The inner half of a swivel that carries fire water; a housing turns round it. Heights in mm from the flange it bolts to.
- Flange: recess 65.1 across, 2.3 deep; ten M5 screws on 86, first at 0°, reaching 8 up; 4 mm dowel at 162° on that circle, standing 4 up.
- Housing bore: 85 from 10.5, 80 from 55.5, 68 from 68.3, 66 from 78.5; weep hole at 74.5. Another pipe end begins at 86.
- Slid on in retaining compound: steel race ring, bore 74, from 19.5 to 30.5; gear, bore 70, up to 53, with a 4 × 4 × 20 key at 0°, centred at 41.5; steel race nut, M70 × 1 to 60, then bore 68 to 66.3.
- Water passage 57, at 12 bar.
- 400 N m of bending, 70 N m of torque.
- Water, rain and grease stay apart.
- Low mass; 600 a year.

The balls run on the steel ring and nut, so the spigot only has to be stiff and light: 6061, turned and black anodised. Bending gives 400 N m / 18.8 cm³ = 21 MPa at the foot of the gear's seat.

Diameters step down toward the tip, so ring, gear and nut go on from one end. The three seats are 0.06 under their bores; anodising takes up part of that and leaves a film for the compound. The keyway is 2.5 deep and leaves 4 mm over the water.

Three O-ring grooves face the housing: grease at the rim, a guard seal below the weep hole and the water seal at the tip, squeezed 18 to 20 %. A fourth groove seals the flange face. The tip has 0.8 of play, because recoil swings it furthest. Behind the 10 mm rim a neck of 79 lets the M5 taps break out. The spigot ends at 85, 1 mm short of the next pipe.

The model, in CadQuery:

```python
"""Spigot."""

import math
import cadquery as cq

TUBE_D = 65
TUBE_WALL = 4
BORE = TUBE_D - 2 * TUBE_WALL
RIM_D, RIM_T = 99, 10  # the spigot's black rim
SWIVEL_PCD = 86
SWIVEL_SCREWS = 10
DOWEL_D = 4
DOWEL_ANGLE = 162
DOWEL_SEAT = DOWEL_D - 0.02
DOWEL_DEEP = 4.5
BIG_BORE = 85
SMALL_BORE_TO = 66.8
GUARD_BORE = 68
WATER_BORE = 66
LAND_PLAY, TIP_PLAY = 0.6, 0.8  # of the spigot in the bores, and of its tip, which recoil swings furthest: only the balls and the seals touch
RACE_RING_BORE, RACE_RING_FROM = 74, 19.5
RACE_NUT_BORE = 68
RACE_NUT_TO = SMALL_BORE_TO - 0.5
RACE_THREAD = 70
RACE_THREAD_FROM = 54
RACE_THREAD_TO = 60
RACE_SEAT_PLAY = 0.06  # the hard anodise leaves 0.02 for the retaining compound
DRAIN_FROM = 73
SPIGOT_END, NECK_D, NECK_TO, NOSE_H = 85, 79, 13.5, 2
GREASE_GROOVE = (81.8, 15.5, 18.3)  # floor diameter, from, to
GUARD_GROOVE = (64.8, 69, 71.8)  # keeps leakage and rain from races and gears
WATER_GROOVE = (61.1, 79.3, 83.3)
FACE_GROOVE_D, FACE_GROOVE_W, FACE_GROOVE_DEEP = 71.5, 3.3, 2
KEY_W, KEY_L, KEY_DEEP, KEY_Z = 4, 20, 2.5, 41.5  # DIN 6885 A
WHEEL_BORE = 70
WHEEL_SEAT = WHEEL_BORE - RACE_SEAT_PLAY  # the thin rim is not stretched: it slides on like the races, the key drives it and the race nut clamps it
WHEEL_W = 14
WORM_Z = 46
WHEEL_TO = WORM_Z + WHEEL_W / 2
HUB_FROM = 30.5
RACE_RING_SEAT, RACE_NUT_SEAT = RACE_RING_BORE - RACE_SEAT_PLAY, RACE_NUT_BORE - RACE_SEAT_PLAY
RACE_SEAT_TO = HUB_FROM - 0.3  # the wheel's hub stops on the race ring, and clamps it
SPIGOT_OUT = [(TUBE_D - 1, -NOSE_H), (TUBE_D, 0.5 - NOSE_H), (TUBE_D, 0), (RIM_D - 1, 0), (RIM_D, 0.5), (RIM_D, RIM_T), (BIG_BORE - LAND_PLAY, RIM_T),
              (BIG_BORE - LAND_PLAY, RACE_RING_FROM), (RACE_RING_SEAT, RACE_RING_FROM), (RACE_RING_SEAT, RACE_SEAT_TO - 0.5), (RACE_RING_SEAT - 1, RACE_SEAT_TO),
              (WHEEL_SEAT, RACE_SEAT_TO), (WHEEL_SEAT, WHEEL_TO - 0.5), (RACE_THREAD, RACE_THREAD_FROM), (RACE_THREAD, RACE_THREAD_TO - 1),
              (RACE_NUT_SEAT, RACE_THREAD_TO), (RACE_NUT_SEAT, RACE_NUT_TO), (GUARD_BORE - LAND_PLAY, RACE_NUT_TO + 1),
              (GUARD_BORE - LAND_PLAY, DRAIN_FROM), (WATER_BORE - TIP_PLAY, DRAIN_FROM), (WATER_BORE - TIP_PLAY, SPIGOT_END - 1), (WATER_BORE - 2, SPIGOT_END)]
SPIGOT_IN = [(BORE + 1, -NOSE_H), (BORE, 0.5 - NOSE_H), (BORE, SPIGOT_END)]
SPIGOT_NECK, SPIGOT_RELIEF = (NECK_D, RIM_T, NECK_TO), (RACE_THREAD - 1.4, WHEEL_TO - 0.5, RACE_THREAD_FROM)


def polar(r, angle):
    return r * math.cos(math.radians(angle)), r * math.sin(math.radians(angle))


def groove_ring(groove, lip):
    """A square groove from its floor to the diameter lip."""
    floor, start, end = groove
    return cq.Workplane("XY", origin=(0, 0, start)).circle(lip / 2).circle(floor / 2).extrude(end - start)


DOWEL_AT = polar(SWIVEL_PCD / 2, DOWEL_ANGLE)

spigot = (
    cq.Workplane("XZ")
    .polyline([(d / 2, z) for d, z in SPIGOT_OUT + SPIGOT_IN[::-1]])
    .close()
    .revolve(360, (0, 0), (0, 1))
)
for groove in (SPIGOT_NECK, GREASE_GROOVE, SPIGOT_RELIEF, GUARD_GROOVE, WATER_GROOVE):
    spigot = spigot.cut(groove_ring(groove, RIM_D + 2))
spigot = spigot.cut(groove_ring((FACE_GROOVE_D - FACE_GROOVE_W, 0, FACE_GROOVE_DEEP), FACE_GROOVE_D + FACE_GROOVE_W))

screw_holes = cq.Workplane("XY").polarArray(SWIVEL_PCD / 2, 0, 360, SWIVEL_SCREWS).circle(5 / 2).extrude(RIM_T)
dowel_hole = cq.Workplane("XY").center(*DOWEL_AT).circle(DOWEL_SEAT / 2).extrude(DOWEL_DEEP)
keyway = (
    cq.Workplane(cq.Plane(origin=(WHEEL_BORE / 2 - KEY_DEEP, 0, KEY_Z), xDir=(0, 0, 1), normal=(1, 0, 0)))
    .slot2D(KEY_L, KEY_W)
    .extrude(KEY_W)
)

result = spigot.cut(screw_holes).cut(dowel_hole).cut(keyway)
```
